This arm carries one motor of a quadcopter. All distances run from the machine's centre along the arm.

- **Motor:** axis at 225 mm, on top. M3 base with 16 or 19 mm hole spacing; a shaft clip sticks out below.
- **Root:** clamped between two plates whose edge is at 74 mm. M3 screws at 49.5 and 66.5 mm, 10 mm either side of centre; 3 mm pins on the centreline at 48.5 and 69.5 mm. Boards fill the middle out to 29 mm, and screw heads on the lower plate reach out to 37 mm.
- **Side tie:** runs underneath, with M3 screws from below at 141 and 149 mm, 12 mm off centre. It is on the left of some arms and the right of others.
- **Leads:** tied along the arm.

Full thrust is 6.9 N; design for double. The motor should rise under 1 mm at full thrust. Keep it light. Our routers don't accept carbon sheet. We need 4,000 a year.

With carbon ruled out, I rout the arm from 9 mm phenolic laminate. It is 28 mm wide at the root, to surround the screws, 19 mm along the middle, and flares again under the motor.

Strength is ample. At the outer root screws 21.6 mm of width remains: 13.8 × 158.5 / 292 = 7.5 MPa, against roughly 100. Stiffness sets the thickness: at about 8 GPa a 6 mm arm lets the motor rise some 3 mm at full thrust, which misses the 1 mm target. At 9 mm it rises 3 × (6/9)³ = 0.9 mm, at half as much weight again. I ask the frame's designer for longer screws to suit: 20 mm at the root instead of 16, and 12 mm at the side tie instead of 8. The motor's own screws must reach through 9 mm too.

Four radial slots take motor screws at radii of 7 to 12 mm, round a 7 mm hole for the clip. The pin holes are reamed to 3.03 mm for a slip fit.

Four 2.5 mm holes take the ties for the leads. A lug on one edge takes press nuts for the side tie. Every hole goes straight through, so turning the arm over gives the opposite hand, and one part serves all corners.

The part in build123d (millimetres):

```python
"""Arm. One piece for all four corners: two are turned over, so that every lug faces its side tie."""

from build123d import *

M3_HOLE = 3.2
MOTOR_U = 225
ARM_T, ARM_W = 9, 19  # the thickness keeps the motor's rise under 1 mm at full thrust
ARM_ANGLE = 45
ROOT_U, ROOT_W, ROOT_R = 44, 28, 3  # the root's end between the plates
TAPER_FROM, TAPER_TO, FLARE_FROM, BLEND_R = 76, 106, 198, 100
PAD_U, PAD_W, PAD_R = 227, 32, 20
TIP_U, TIP_W, TIP_NOTCH, TIP_R = 246, 10, 1.5, 1
SHAFT_HOLE = 7
MOTOR_SLOT_FROM, MOTOR_SLOT_TO = 7, 12  # radii: M3 motor bases of 16 and 19 spacing (2212, 2216), and 16 square
POST_U, BOLT_U, BOLT_V = 49.5, 66.5, 10
DOWEL_US = (48.5, 69.5)
DOWEL_SLIP_HOLE = 3.03
LUG_U, LUG_L, LUG_V, LUG_R, LUG_ROOT_R = 145, 18, 16, 3, 2
LUG_HOLE_PITCH, LUG_HOLE_V = 8, 12
TIE_HOLE, TIE_PITCH_U, TIE_PITCH_V = 2.5, 27, 10
PRESS_HOLE = 4.2
QUARTERS = [(1, -1), (1, 1), (-1, 1), (-1, -1)]  # signs of a rectangle's four corners


def square(pitch_x, pitch_y, x=0):
    return [(x + sx * pitch_x / 2, sy * pitch_y / 2) for sx, sy in QUARTERS]


LUG_HOLE_US = (LUG_U - LUG_HOLE_PITCH / 2, LUG_U + LUG_HOLE_PITCH / 2)


def corners_at(sketch, *points):
    """The corners of a sketch that lie nearest to these points."""
    return [sketch.sketch_local.vertices().sort_by_distance((x, y, 0))[0] for x, y in points]


def both_sides(x, y):
    return (x, y), (x, -y)


edge = [(ROOT_U, ROOT_W / 2), (TAPER_FROM, ROOT_W / 2), (TAPER_TO, ARM_W / 2), (FLARE_FROM, ARM_W / 2), (PAD_U, PAD_W / 2), (TIP_U, TIP_W / 2)]
lug_ends = (LUG_U - LUG_L / 2, LUG_U + LUG_L / 2)
with BuildPart() as arm:
    with BuildSketch() as outline:
        with BuildLine():
            Polyline(*reversed(edge), *[(u, -v) for u, v in edge])
            ThreePointArc((TIP_U, -TIP_W / 2), (TIP_U - TIP_NOTCH, 0), (TIP_U, TIP_W / 2))
        make_face()
        with Locations((LUG_U, LUG_V / 2)):
            Rectangle(LUG_L, LUG_V)
        for corner, radius in zip(edge, (ROOT_R, BLEND_R, BLEND_R, BLEND_R, PAD_R, TIP_R)):
            fillet(corners_at(outline, *both_sides(*corner)), radius)
        fillet(corners_at(outline, *[(u, LUG_V) for u in lug_ends]), LUG_R)
        fillet(corners_at(outline, *[(u, ARM_W / 2) for u in lug_ends]), LUG_ROOT_R)
    extrude(amount=ARM_T)
    with BuildSketch():
        with Locations((MOTOR_U, 0)):
            Circle(SHAFT_HOLE / 2)
            with PolarLocations((MOTOR_SLOT_FROM + MOTOR_SLOT_TO) / 2, 4, ARM_ANGLE):
                SlotCenterToCenter(MOTOR_SLOT_TO - MOTOR_SLOT_FROM, M3_HOLE)
    extrude(amount=ARM_T, mode=Mode.SUBTRACT)
    with Locations(*both_sides(POST_U, BOLT_V), *both_sides(BOLT_U, BOLT_V)):
        Hole(M3_HOLE / 2)
    with Locations(*[(u, 0) for u in DOWEL_US]):
        Hole(DOWEL_SLIP_HOLE / 2)
    with Locations(*[(u, LUG_HOLE_V) for u in LUG_HOLE_US]):
        Hole(PRESS_HOLE / 2)
    with Locations(*square(TIE_PITCH_U, TIE_PITCH_V, LUG_U)):
        Hole(TIE_HOLE / 2)

result = arm.part
```
